Two taper roller bearings carry a turning head on a fixed vertical spindle. Something must hold their inner rings apart while a shaft nut clamps both rings against the spindle's shoulder. That is this part.

The spindle's journal is 89.97 mm in diameter. The facing ends of the two inner rings are nominally 223 mm apart; the true distance varies with the housing and is measured at assembly. Each ring's end face runs from 90 to about 101 mm across, and the roller cage begins beyond it. The housing turns round the part with a 130 mm bore.

Allow 40 kN of clamping force. With the nut tight, the bearings must have neither play nor drag. They run in grease, with a seal below them and a cover above. We build 120 heads a year.

The nut has to be fully tight, so the bearing play must be set by a length and not by the nut. A plain steel sleeve does this: nominally 223 mm long, and faced to the length measured on each head, plus 0.03 mm for its squeeze under the nut. It is first turned to 225 mm, as the program builds it, which leaves 2 mm for that facing on a nominal head. Turned to 223 mm, it would be too short on any head that measures more, and the nut would press on the rollers.

Its outside is 100 mm, which uses nearly the whole ring face and stays off the cage. The bore of 90.5 mm slides freely over the journal.

At its bevelled ends the section is π/4 × (99² − 91.5²) ≈ 1,120 mm², so 40 kN presses it with 36 MPa. S355 tube carries that easily, and no harder steel is needed. Over its full section of 1,421 mm² the sleeve shortens by 40,000 × 223 / (210,000 × 1,421) ≈ 0.03 mm, which would make the bearings drag if it were not added to the length.

Turning suits it, since both ends must be square to the bore and the last cut is a facing cut. The edges, inside and out, have a 0.5 mm lead-in, which is cut again at the end that has been faced. Blackening is enough in grease, and the faced end can stay bare.

CAD program (CadQuery, mm):

```python
"""Slew bearing spacer."""

import cadquery as cq

EDGE = 0.5  # lead-in on turned edges
SPINDLE_D = 100
CONE_SETBACK = 0.5  # a cone's front lies so far behind its cup's back
FACING_STOCK = 2  # comes off when the sleeve is faced to the length measured on its head
SLEW_BEARING = (90, 140, 32, 32, 24)
SLEW_LOWER, SLEW_UPPER = 2058, 2280  # the housing's two shoulders

bearing = SLEW_BEARING
outside = SPINDLE_D
lower = SLEW_LOWER
upper = SLEW_UPPER

length = upper - lower + 2 * CONE_SETBACK + FACING_STOCK  # as turned, before it is faced
spacer = (
    cq.Workplane("XY")
    .circle(outside / 2)
    .circle((bearing[0] + 0.5) / 2)
    .extrude(length)
    .faces("|Z")
    .edges()
    .chamfer(EDGE)
)

result = spacer
```
